One forming roller of a roof seamer must give way downward when a clip passes through the seam. This part carries the roller's bearing, slides in a bush and hangs from a spring stack.

Datum: the lower end of the bush; up is positive.

- Bush: PTFE-lined, 12 mm bore, 14 mm outside, from 0 to 25. Above 25 the passage narrows to 6.6 mm.
- Bearing: 12 × 28 × 12 mm, from -15 to -3. Its inner ring must be held fast, and it must come off from below.
- Nut on top of the springs: M6 thread from 28 to 39, then a 5 mm hole up to its open top at 48.
- Travel: 1.5 mm downward; the bush's lower end is the upper stop.
- The fold presses down on the roller 25 mm off the axis, with 750 N at rest and 1,500 N at full travel.
- The web adds up to 700 N sideways, 11 mm below the datum.

Grit and damp are normal. We need 400 a year.

The off-centre push governs. At full travel the stud bends with 1,500 × 25 + 700 × 11 = 45 N·m at the bush's edge. On a solid 12 mm section that is about 270 MPa. Turned 42CrMo4, toughened to about 34 HRC, carries this with a good margin. Bare, it rusts in the damp, and a pitted stud scores the bush's lining and can stick. So it is nitrocarburised, polished and oxidised after grinding. The layer adds about 0.01 mm to the diameter: the stud is ground to 11.97 mm and finishes at 11.98 mm. The steel is tempered at about 600 °C, above the treatment's 580 °C, so the core keeps its strength.

Bearing seat and sliding length share one ground diameter, 11.98 mm. Between them a collar, 15 mm across and 3 mm thick, fills the space from -3 to 0. Its top meets the bush as the upper stop, and its underside seats the bearing's inner ring.

The lower end stops 0.1 mm short of the bearing's face, so a washer and a screw in the M6 thread there clamp the ring, not the stud. Friction at collar and nut holds the stud with only 1 to 1.5 N·m, and the screw needs about 5 N·m. So the top end has a 3 mm hexagon socket, 3 mm deep, the size that an M6 set screw has. A key put down through the nut keeps the stud from turning while the screw is tightened or undone; at 3.5 mm across its corners it clears the nut's 5 mm hole.

Above the bush the stud steps down to an M6 thread that ends at 37. That gives the nut 9 mm of engagement. The 12 mm length ends 0.2 mm below the narrow passage.

The part in OpenSCAD (millimetres):

```openscad
// Floating stud. Origin: its lower end, 14.9 below the bush's lower end; z points up.

$fn = 96;
eps = 0.01;

PITCHES = [[3, 0.5], [4, 0.7], [5, 0.8], [6, 1.0], [8, 1.25]];
TAP_DRILL = [[3, 2.5], [4, 3.3], [5, 4.2], [6, 5.0], [8, 6.8]];
POINT = 118;  // drill point
LEAD = 0.5;  // lead-in chamfer
SLIP = 0.02;  // a located shaft is this much under its hole
B3001 = [12, 28, 12];
FLOAT_BUSH = [12, 14, 25];
UNDER = 27;  // underside of the bar that holds the bush, above the roof
BAR_H = 19;
BAR_TOP = UNDER + BAR_H;
BEARING_TOP = 21;  // of the forming rollers' bearings
FLOAT_NUT = [14, 5, 10, 6, 5, 1];
NUT_ENGAGED = 9;
FLOAT_TOP = BAR_TOP + 7;
FLOAT_Z = 24;
STUD_Z = BEARING_TOP - B3001[2] + 0.1;
STUD_D = FLOAT_BUSH[0] - SLIP;  // finished size: nitrocarburised, polished and oxidised
STUD_COLLAR_D = 15;
STUD_STEPS = [
    for (z = [BEARING_TOP, FLOAT_Z, FLOAT_Z + FLOAT_BUSH[2] - 0.2, FLOAT_TOP - FLOAT_NUT[5] + NUT_ENGAGED])
        z - STUD_Z
];

function point_of(d) = d / 2 / tan(POINT / 2);

function drill_depth(size, thread) = thread + 1.6 * lookup(size, PITCHES);

// A tapped hole going up from its mouth at z = 0.
module tapped(size, thread) {
    core = lookup(size, TAP_DRILL);
    deep = drill_depth(size, thread);
    rotate_extrude()
        polygon([
            [0, -eps], [size / 2, -eps], [size / 2, thread],
            [core / 2, thread], [core / 2, deep], [0, deep + point_of(core)]
        ]);
}

module hexagon_socket(af, depth, top) {
    translate([0, 0, top - depth])
        cylinder(r = af / 2 / cos(30), h = depth + eps, $fn = 6);
}

// Half section, [radius, z]
FLOAT_STUD = [
    [0, 0],
    [STUD_D / 2 - LEAD, 0],
    [STUD_D / 2, LEAD],
    [STUD_D / 2, STUD_STEPS[0]],
    [STUD_COLLAR_D / 2, STUD_STEPS[0]],
    [STUD_COLLAR_D / 2, STUD_STEPS[1]],
    [STUD_D / 2, STUD_STEPS[1]],
    [STUD_D / 2, STUD_STEPS[2] - LEAD],
    [STUD_D / 2 - LEAD, STUD_STEPS[2]],
    [3, STUD_STEPS[2]],
    [3, STUD_STEPS[3] - 0.7],
    [2.3, STUD_STEPS[3]],
    [0, STUD_STEPS[3]]
];
STUD_THREAD = 10;
STUD_SOCKET = [3, 3];  // across flats, deep: a key through the nut holds the stud while the bearing's screw is turned

difference() {
    rotate_extrude() polygon(FLOAT_STUD);
    tapped(6, STUD_THREAD);
    hexagon_socket(STUD_SOCKET[0], STUD_SOCKET[1], STUD_STEPS[3]);
}
```
